A carrying handle for a radio-controlled boat, used with one wet or gloved hand.

- It stands on a flat plastic deck 2 mm thick, on the centre line. Datum: middle of the handle's place.
- Two M5 screws come up through the deck at 69 mm ahead of and behind the datum. A plate under the deck spreads their pull.
- Load: 9 kg of boat and bait, doubled for jerks, makes 180 N.
- Bait tubs lie on both sides, with their edges 36 mm from the centre line. Fingers need at least 25 mm beside the grip.
- An antenna foot starts 98 mm ahead of the datum.
- Outdoors, wet, in sun.
- 300 needed a year; no money for a mould.

The grip has to carry 180 N between two screws 138 mm apart and leave room for a hand. A closed bow does this in one piece. Printing it in PA12 powder needs no mould, and the nylon is tough when knocked.

The bow is 170 mm long and 47 mm high, with 40 mm under its crown and 32 mm at 50 mm from the middle, where the edges of a gloved hand lie. A gloved finger needs about 30 mm. A bow 29 mm high, with the same crown on legs 18 mm shorter, would not take a gloved hand: its 22 mm and 14 mm would be 8 mm short at the crown and 16 mm at the edges. At 18 mm wide it leaves 27 mm on each side for fingers. The crown is 7 mm thick. Over a span of about 120 mm, with the feet held, the stress is (180 x 120 / 8) / (18 x 7² / 6) = 18 MPa, well within what printed nylon carries.

The feet are 23 mm long, so each has room for a heat-set M5 insert in a 6 mm hole, 9.5 mm deep and closed at the top. Edges are rounded by 1.2 mm for the hand. How the nylon ages in the sun is to be tested.

The part in OpenSCAD (millimetres):

```openscad
// Handle.

$fn = 96;

HANDLE_L = 170;
HANDLE_W = 18;
HANDLE_H = 47;  // a gloved hand goes under: 40 at the crown, 32 at the hand's edges
HANDLE_FOOT = 23;
HANDLE_BOLTS = 138;
INSERT_WALL = 0.5;  // the heat-set inserts take a hole of their thread + 1
LEAD_IN = 0.4;

EDGE_R = 1.2;
CORNER_R = 8;
STEPS = 10;  // facets across an edge's rounding
eps = 0.001;

end = HANDLE_L / 2;
gap = HANDLE_L / 2 - HANDLE_FOOT;

// Points of an arc from (-x, y) over (0, top) to (x, y).
function arc(x, y, top, n = 40) =
    let (h = top - y, r = (x * x + h * h) / (2 * h), a = asin(x / r))
    [for (i = [-n:n]) [r * sin(a * i / n), top - r + r * cos(a * i / n)]];

// The edge rounding at step i: how far in from the outline, and how far out from the middle.
function inset(i) = EDGE_R * (1 - cos(90 * i / STEPS));
function level(i) = HANDLE_W / 2 - EDGE_R + EDGE_R * sin(90 * i / STEPS);

// The room of a heat-set insert, with its lead-in, down from z = 0.
module insert_hole(thread_d, depth) {
    d = thread_d + 2 * INSERT_WALL;
    rotate_extrude()
        polygon([
            [0, eps], [d / 2 + LEAD_IN, eps], [d / 2 + LEAD_IN, 0],
            [d / 2, -LEAD_IN], [d / 2, -depth], [0, -depth]
        ]);
}

// The outline without the hand's opening, drawn in by d except at the feet.
module outline(d) {
    offset(delta = -d)
        polygon(concat(arc(end, 23, HANDLE_H), [[end, -d], [-end, -d]]));
}

// The hand's opening, widened by d and running out below the feet.
module opening(d) {
    below = 20;
    x = gap + below * 4 / 29;
    offset(r = CORNER_R + d)
        offset(delta = -CORNER_R)
            polygon(concat(arc(gap - 4, 29, HANDLE_H - 7), [[x, -below], [-x, -below]]));
}

module opening_slice(i) {
    translate([0, 0, level(i)])
        linear_extrude(eps)
            opening(inset(i));
}

module body() {
    hull()
        for (i = [0:STEPS])
            linear_extrude(2 * level(i), center = true)
                outline(inset(i));
}

module hand_room() {
    linear_extrude(HANDLE_W, center = true)
        opening(0);
    for (side = [0, 1])
        mirror([0, 0, side])
            for (i = [0:STEPS - 1])
                hull() {
                    opening_slice(i);
                    opening_slice(i + 1);
                }
}

difference() {
    rotate([90, 0, 0])
        difference() {
            body();
            hand_room();
        }
    for (x = [-HANDLE_BOLTS / 2, HANDLE_BOLTS / 2])  // for M5 inserts
        translate([x, 0, 0])
            rotate([180, 0, 0])
                insert_hole(5, 9.5);
}
```
